This plate ties the two front posts of a robot's torso together and carries what hangs on the chest. Heights are from the cabinet floor, x from the centreline.

- The posts, 40 mm wide with M6 nuts in their slots, stand at x ±315. A plastic skin lies flat on the plate's front, 6 mm ahead of the posts.
- A tool rack stands on four 30 mm posts with M8 threads at x ±244 and ±284, height 572. Each side loads its pair with 45 N m, tipping forward.
- Beam brackets: M6 at x ±195, heights 724 and 814.
- Shelves behind: M6 at x ±250, heights 354 and 624.
- Front panels: M4 at (±99, 314), (±120, 546) and (±205, 596).
- Cables pass at x 0, height 784.

The deck begins at 955. Fifty a year.

The space between skin and posts sets the thickness at 6 mm. In 6061-T6 that is enough for M6 and M4 threads cut straight into the plate, so nobody has to hold nuts behind it. It is laser cut, then tapped and countersunk.

The plate is 652 x 662 mm. Six countersunk M6 screws hold it to the posts, with their heads flush so that the skin lies flat.

The rack's 45 N m tips two posts about their lower edges, 15 mm from the screws: 45 / 2 / 0.015 = 1.5 kN in each M8. The plate is left whole around them.

Two windows, 430 x 125 and 310 x 250 mm with 25 mm corners, take out 2.1 kg. The upper one passes the cables.

CAD program (CadQuery, mm):

```python
"""Bulkhead. The cabinet floor is at z = 316, and the plate's front faces -y."""

import cadquery as cq

SHELL = 5
POST_X = 315
BULKHEAD_X, BULKHEAD_T, BULKHEAD_Z = 326, 6, (600, 1262)
SHELVES = (690, 960)
FRONT_SCREWS = [(side * x, z) for x, z in ((99, 630), (120, 862)) for side in (-1, 1)]
BAND_LOW_SCREWS = [(x, 912) for x in (-205, 205)]
BRACKET_X = 195
BRACKET_SCREWS = (1040, 1130)
YOKE_Z, YOKE_T, YOKE_SCREWS = 872, 32, (244, 284)
CLEARANCE = {3: 3.4, 4: 4.5, 5: 5.5, 6: 6.6, 8: 9, 10: 11, 12: 13.5}


def across_y(y):
    """The plane y = const, with x and z as its axes; its normal is -y."""
    return cq.Workplane("XZ", origin=(0, y, 0))


def panel(x, z0, z1, radius):
    """A block as thick as the plate, from -x to x and z0 to z1, with rounded corners."""
    return (
        across_y(SHELL + BULKHEAD_T)
        .center(0, (z0 + z1) / 2)
        .rect(2 * x, z1 - z0)
        .extrude(BULKHEAD_T)
        .edges("|Y")
        .fillet(radius)
    )


BULKHEAD_SCREWS = [(side * POST_X, z) for side in (-1, 1) for z in (630, 930, 1230)]
BEAM_BRACKET_SCREWS = [(side * BRACKET_X, z) for side in (-1, 1) for z in BRACKET_SCREWS]
YOKE_HOLES = [(side * x, YOKE_Z + YOKE_T / 2) for side in (-1, 1) for x in YOKE_SCREWS]


def shelf_front_screws(level):
    return [(x, level - 20) for x in (-250, 250)]


plate = panel(BULKHEAD_X, *BULKHEAD_Z, 6)
for x, z0, z1 in ((215, 700, 825), (155, 975, 1225)):
    plate = plate.cut(panel(x, z0, z1, 25))

front = across_y(SHELL)
plate = (
    plate.copyWorkplane(front)
    .pushPoints(BULKHEAD_SCREWS)
    .cskHole(CLEARANCE[6], 2 * 1.12 * 6, 90)
    .copyWorkplane(front)
    .pushPoints(FRONT_SCREWS + BAND_LOW_SCREWS)
    .hole(4)
    .copyWorkplane(front)
    .pushPoints(BEAM_BRACKET_SCREWS + [p for z in SHELVES for p in shelf_front_screws(z)])
    .hole(6)
    .copyWorkplane(front)
    .pushPoints(YOKE_HOLES)
    .hole(CLEARANCE[8])
)

result = plate
```
